- Needed: a closing piece between the upper and lower skins of a drone's tailplane, along their rear edges.
- Datum: the tail's trailing edge on the middle plane; u runs forward.
- Skins: 0.8 mm plywood ending at u = 56.25. Their outsides lie 5.57 mm from the middle plane there and open forward at 5° each.
- Fins: a spigot enters each end of the tailplane. The spigots' ends are 753.2 mm apart.
- Elevator: hangs on fabric bonded to the lower skin's edge, and swings close behind. It pulls with up to 18 N in all.
- The rear face is exposed to rain.
- 40 a year, light and cheap.

The strip turns two loose skin edges into a closed box, and backs the edge on which the elevator hangs. The forces are small: 18 N over 752 mm. Weight and a good glue face matter more, so it is spruce, sawn from a bevelled strip and painted where it shows.

Its upper and lower faces follow the skins at 5°, with 0.15 mm for glue on each side. That makes it 9.2 mm high at the rear and 10.1 mm at the front.

Front to back it measures 5 mm. This gives each skin a 5 mm wide bond, and the glue's shear from the elevator stays below 0.01 MPa.

The rear face is flush with the skins' edges, so nothing stands in the elevator's way. The length of 752 mm fills the space between the spigots with 0.6 mm to spare at each end.

The model, in CadQuery:

```python
"""Tail strip."""

import math
import cadquery as cq

BOND = 0.15  # glue line
EDGE = 1.3  # thickness of every trailing edge
SKIN = 0.8
TAIL_Z = 755
LEAN = 18
CORNER_R = 20
TAIL_SLOPE = 5
TAIL_STRIP = 5
FIN_SPIGOT = 20
FLAP, HINGE_GAP = 56, 0.25  # skin and surface each end so far from the hinge line
BOOM_X = 520
BOOM_Z = 420
CORNER_X = BOOM_X - (TAIL_Z - BOOM_Z) * math.tan(math.radians(LEAN))
CORNER_CUT = CORNER_R * math.tan(math.radians(90 - LEAN) / 2)
TAILPLANE_HALF = CORNER_X - CORNER_CUT


def tan(degrees):
    return math.tan(math.radians(degrees))


def tail_half(u, inset=0):
    return EDGE / 2 + u * tan(TAIL_SLOPE) - inset / math.cos(math.radians(TAIL_SLOPE))


STRIP_U = (FLAP + HINGE_GAP, FLAP + HINGE_GAP + TAIL_STRIP)
STRIP_SECTION = [(u, k * tail_half(u, SKIN + BOND)) for u, k in zip((*STRIP_U, *STRIP_U[::-1]), (-1, -1, 1, 1))]
STRIP_HALF = round(TAILPLANE_HALF - FIN_SPIGOT - 1)

result = cq.Workplane("YZ").polyline(STRIP_SECTION).close().extrude(STRIP_HALF, both=True)
```
